- Task: sweep fine dirt off the floor behind a pool robot, which drives both ways.
- Carrier: a PP plate 2.5 mm thick and 144 mm wide at its lower edge, standing upright, 31 mm above the pool floor. Its flat back has a rebate along that edge, 6 mm high and 1.25 mm deep, for this part.
- The robot's wall is close behind the carrier; its back face should stay flat.
- Only 2.5 N drives the whole robot, so the drag must be slight.
- Tiles, joints and grit pass beneath; chlorinated water at 5 to 35 °C.
- It must not come off the carrier.
- 40,000 a year.

With only 2.5 N of thrust to share, a continuous rubber lip would drag too much and ride up on tile joints. I divide it into 36 fingers, each 3 mm wide and 1 mm thick, at a pitch of 4 mm, so each one bends alone and in both directions.

The fingers are 26 mm long and reach 0.2 mm below floor level, just enough to wipe. The actual drag is to be tested.

The material is TPE, moulded as a second shot onto the PP carrier, so there is nothing to glue or clip. The strip above the fingers is as thick as the carrier, 2.5 mm, and thins to 1.25 mm where it fills the 6 mm high rebate. That gives the bond a broad face and leaves the back flat. The strip tapers into the fingers, which avoids a sharp step where they bend.

The part in CadQuery (millimetres):

```python
"""Brush blade. Soft fingers on a strip that is moulded into the carrier's rebate.

Drawn flat: y is the height over the pool floor, and the back face lies on z = 0.
"""

import cadquery as cq

BRUSH_W = 144
BRUSH_T = 2.5
BRUSH_LAP = (31, 37)
BRUSH_DRAG = 0.2
FINGER = (26, 3, 1, 4)

length, width, thick, pitch = FINGER
count = BRUSH_W // pitch

strip = (
    cq.Workplane("YZ")
    .polyline([
        (length, 0),
        (BRUSH_LAP[1], 0),
        (BRUSH_LAP[1], BRUSH_T / 2),
        (BRUSH_LAP[0], BRUSH_T / 2),
        (BRUSH_LAP[0], BRUSH_T),
        (length + 2, BRUSH_T),
        (length, thick),
    ])
    .close()
    .extrude(BRUSH_W / 2, both=True)
)

fingers = (
    cq.Workplane("XY", origin=(0, (length - BRUSH_DRAG) / 2, 0))
    .rarray(pitch, 1, count, 1)
    .rect(width, length + BRUSH_DRAG)
    .extrude(thick)
)

result = strip.union(fingers)
```
